For driving trials a printing rover carries a light hollow copy of the shelter module that it prints; ten are needed a year, for a sand yard. From the middle of the underside, x forward, eight pins enter the sides at x -43 and 55 and at heights of 28 and 121 mm: their 8 mm noses reach in to 172 mm from the centre plane, tapering over the last 5 mm to a 1 mm tip, their 12 mm shoulders stop at 183 mm, and they may meet the module 3.5 mm too high or 1.5 mm to one side. It must stay under 820 mm long and, to clear the edge of the tilted solar panel, under 227 mm high, pass the parked print head, whose inner edge hangs 173 mm from the centre plane at a height of 196 mm, bear 5 kg near its middle, and show the printed module's 80 mm roof opening at x -100.

A closed hollow body this large, ten times a year, suits rotational moulding: one simple mould and no core. In HDPE with a 4.5 mm wall it weighs about 4 kg.

It is 786 x 364 x 225 mm, so its sides stand 1 mm inside the pins' shoulders. The upper long edges have a radius of 68 mm. At the parked head's height that brings the side in to 169 mm, clear of 173; a radius of 40 would reach 180 and hit it.

Eight upright windows, 11 x 18 mm, are routed afterwards. Each hangs on its pin by the flat at the top and leaves 1.5 mm to each side and 10 mm below. At 11 mm they are narrower than the 12 mm shoulders, which hold the module sideways.

The roof opening is routed too. The ends have a recess 24 mm deep, rounded so that powder fills its rim, and each side a row of nine shallow round marks. The body shrinks on to the mould in the recess and would grip it by straight walls, so these have 2 degrees of draft, opening outward by 0.8 mm a side over the depth.

CAD program (CadQuery, mm):

```python
"""Module."""

import math
import cadquery as cq

SIDES = (-1, 1)  # the sign of y; +x is the front
MILL_R = 3.5  # milled inside corners
RAM_BLOCKS_Z = (108, 201)
RAM_X = 49
RAM_NOSE_D = 8
MODULE_L, MODULE_H, MODULE_X, MODULE_Z = 786, 225, -6, 80
MODULE_W = 364
MODULE_TOP_R, MODULE_FOOT_R, MODULE_END_R = 68, 46, 45
MODULE_WALL = 4.5
RECESS, RECESS_Z, RECESS_R = (244, 112, 24), 86, 7
RECESS_RIM_R, RECESS_FLOOR_R = 6, 2
RECESS_DRAFT = 2  # degrees; the body shrinks on to the mould here
MARK_D, MARK_DEPTH, MARK_PITCH, MARKS, MARK_Z = 36, 1.5, 76, 9, 97
WINDOW_W, WINDOW_H, WINDOW_DEPTH = 11, 18, 24  # upright slots for the pins; the depth is cut from the plane of each side, and passes the wall where it curves in
PORT_X, PORT_D = -100, 80  # the opening in the roof

SOCKETS = [(x - MODULE_X, z - MODULE_Z) for x in (-RAM_X, RAM_X) for z in RAM_BLOCKS_Z]


def module_form(wall=0):
    """The module's outside, or the room inside that wall."""
    form = (
        cq.Workplane("XY", origin=(0, 0, wall))
        .box(MODULE_L - 2 * wall, MODULE_W - 2 * wall, MODULE_H - 2 * wall, centered=(True, True, False))
        .edges("|X and >Z").fillet(MODULE_TOP_R - wall)
        .edges("|X and <Z").fillet(MODULE_FOOT_R - wall)
        .faces("<X or >X").edges().fillet(MODULE_END_R - wall)
    )

    sections = []
    for rise in (-wall, 2 * RECESS[2]):  # outward from the recess's floor
        spread = wall + rise * math.tan(math.radians(RECESS_DRAFT))
        sections.append(
            cq.Sketch()
            .rect(RECESS[0] + 2 * spread, RECESS[1] + 2 * spread)
            .vertices()
            .fillet(RECESS_R + spread)
            .moved(cq.Location(cq.Vector(0, 0, rise)))
        )
    rim_y = RECESS[0] / 2 + wall + 2
    rim_z = RECESS_Z + RECESS[1] / 2 + wall + 2
    for way in SIDES:
        plane = cq.Plane((way * (MODULE_L / 2 - RECESS[2]), 0, RECESS_Z), (0, 1, 0), (way, 0, 0))
        form = form.cut(cq.Workplane(plane).placeSketch(*sections).loft(ruled=True))
        rim = cq.selectors.BoxSelector(
            (way * (MODULE_L / 2 - wall - RECESS[2] / 3), -rim_y, 0), (way * MODULE_L, rim_y, rim_z)
        )
        form = form.edges(rim).fillet(RECESS_RIM_R - 0.85 * wall)  # powder gathers here
        floor_x = way * (MODULE_L / 2 - RECESS[2] - wall)
        floor = cq.selectors.BoxSelector((floor_x - 0.01, -MODULE_W, 0), (floor_x + 0.01, MODULE_W, MODULE_H))
        form = form.edges(floor).fillet(RECESS_FLOOR_R + wall)

    mouth, depth = MARK_D + 2 * math.sqrt(2) * wall, MARK_DEPTH + wall
    mark = cq.Solid.makeCone(mouth / 2, mouth / 2 - depth, depth, cq.Vector(0, 0, 0), cq.Vector(0, 0, -1))
    for s in SIDES:
        side = cq.Plane((0, s * MODULE_W / 2, MARK_Z), (1, 0, 0), (0, s, 0))
        form = form.cut(cq.Workplane(side).rarray(MARK_PITCH, 1, MARKS, 1).eachpoint(mark, True))
    return form


def module_windows():
    """Each hangs on its pin by the flat at its top, which leaves the pin 1.5 to each side and 10 below. A pin's cone lifts a window that lies up to 3.5 too low.
    They are narrower than the pins' shoulders, which so hold the module sideways at any height."""
    return (
        cq.Sketch()
        .push([(x, z + (RAM_NOSE_D - WINDOW_H) / 2) for x, z in SOCKETS])
        .rect(WINDOW_W, WINDOW_H)
        .reset()
        .vertices()
        .fillet(MILL_R)
    )


module = module_form().cut(module_form(MODULE_WALL))
for s in SIDES:
    module = module.cut(
        cq.Workplane("XZ", origin=(0, s * MODULE_W / 2, 0)).placeSketch(module_windows()).extrude(s * WINDOW_DEPTH)
    )
module = module.cut(
    cq.Workplane("XY", origin=(PORT_X, 0, MODULE_H)).circle(PORT_D / 2).extrude(-MODULE_WALL)
)

result = module
```
